Guard switches and their magnets have to be screwed to thin steel sheet, 1.5 to 3 mm thick, without screw heads showing on the outside. The cases are 14 mm wide, 12 mm high and 40 mm (switch) or 36 mm (magnet) long, each with two M3 x 16 screws 24 mm apart that reach 7.2 mm beyond the case. At the end doors, switch and magnet face each other between two steel faces 51 mm apart, and should keep a 3 mm gap; the switch is on within 5 mm. One design of mounting piece should serve both. The load is small, but the machine vibrates. Eight go into each machine, so 1,600 a year.

An M3 thread in 1.5 mm sheet would have three turns, and its screw would come out on the visible side. A small block welded to the sheet solves both.

Its height follows from the doors: 51 mm less two 12 mm cases and a 3 mm gap leaves 24 mm, or 12 mm for each block. The screws reach 7.2 mm into it, more than twice their diameter, and end short of the sheet.

The block is 40 mm long, like the switch, and 15 mm wide, half a millimetre more than the case on each side. Its two M3 threads, 24 mm apart, go right through, so there are no blind holes to tap.

Bright flat bar in S235 has the width and height ready, welds to the steel sheet, and only needs sawing, drilling and tapping. At 1,600 a year that is simpler than milling.

The part in OpenSCAD (millimetres):

```openscad
// Switch pad.

$fn = 96;

guard_pad = [40, 15, 12];
guard_holes = 24;
hole_d = 3;
eps = 0.01;

function row(count, pitch) = [for (k = [0 : count - 1]) (k - (count - 1) / 2) * pitch];

difference() {
    translate([-guard_pad.x / 2, -guard_pad.y / 2, 0])
        cube(guard_pad);
    for (x = row(2, guard_holes))
        translate([x, 0, -eps])
            cylinder(d = hole_d, h = guard_pad.z + 2 * eps);
}
```
